In a robot arm's joint, one side of a fork is driven and the other runs on a ball bearing. This piece carries that bearing on the rear of the drive, and cables pass through it. Z runs outward from the drive's rear face.

- Rear face: 54 mm square, with a 30 mm round recess and four M3 threads on a 38 mm circle at 45°.
- Bearing: 25 x 32 x 4 mm, from Z = 4.5 to 8.5. Its inner ring sits on this piece.
- The ring that holds the bearing's outside turns with the fork. It is 44 mm in diameter and begins at Z = 4.
- Cable way: a bought nylon bush, 20 x 21 x 10 mm, must fit inside.
- Load: 650 N across the axis; slow turning, under one turn.
- Dry room, up to 80 °C. 40 a year.

The bearing's 25 mm bore and the bush's 21 mm outside leave a wall of 2 mm, so this wants metal. In 6061-T6 the load is no worry: 650 N acting 2 mm from the shoulder, on a section modulus of 770 mm³, bends it at under 2 MPa, and on a section of 145 mm² shears it at about 9 MPa at most. It is turned from bar, drilled and anodised.

A 29.95 mm pilot, 1.5 mm high, centres it in the drive's recess, so the screws only clamp. The flange is 47 mm across and 3.5 mm thick, which leaves 0.5 mm to the turning ring. That ring passes right over the screws, so their heads are countersunk flush.

The bearing seat is 25.01 mm, a light press fit. Below it a 27.4 mm shoulder, 1 mm high, stops the inner ring without touching the outer one. The bore is 21 mm over the full 10 mm, the length of the bush, with 0.5 mm lead-ins.

The model, in CadQuery:

```python
"""Large idler spigot."""

import cadquery as cq

CLEAR = 3.4
CSK_D = 6.8
LEAD = 0.5  # lead-in of bores and spigots
PILOT_PLAY = 0.05
BEARING_GRIP = 0.01


class Module:
    """The drive: a servo module with its output horn at the front. The spigot's Z is 0 at its rear face."""

    def __init__(self, rear_pcd, recess_d, way, bore):
        self.rear_pcd = rear_pcd
        self.recess_d = recess_d  # the bay in the rear face that holds the sockets
        self.way = way  # bore of the idler spigot
        self.bore = bore  # idler bearing


LARGE = Module(rear_pcd=38, recess_d=30, way=21, bore=25)
IDLER_FLANGE = 3.5
IDLER_PILOT = 1.5
IDLER_RIM = 4.5
IDLER_BEARING_AT = 4.5
IDLER_BEARING_WIDE = 4
IDLER_SHOULDER = 1.2


def spigot_profile(module):
    bore, pilot, flange = module.way / 2, (module.recess_d - PILOT_PLAY) / 2, module.rear_pcd / 2 + IDLER_RIM
    shoulder, race, end = module.bore / 2 + IDLER_SHOULDER, (module.bore + BEARING_GRIP) / 2, IDLER_BEARING_AT + IDLER_BEARING_WIDE
    return [(bore + LEAD, -IDLER_PILOT), (pilot - LEAD, -IDLER_PILOT), (pilot, LEAD - IDLER_PILOT), (pilot, 0), (flange, 0), (flange, IDLER_FLANGE), (shoulder, IDLER_FLANGE),
            (shoulder, IDLER_BEARING_AT), (race, IDLER_BEARING_AT), (race, end - LEAD), (race - LEAD, end), (bore + LEAD, end), (bore, end - LEAD), (bore, LEAD - IDLER_PILOT)]


module = LARGE

spigot = (
    cq.Workplane("XZ")
    .polyline(spigot_profile(module))
    .close()
    .revolve(360, (0, 0), (0, 1))
    .copyWorkplane(cq.Workplane("XY", origin=(0, 0, IDLER_FLANGE)))
    .polarArray(module.rear_pcd / 2, 45, 360, 4)
    .cskHole(CLEAR, CSK_D, 90)
)

result = spigot
```
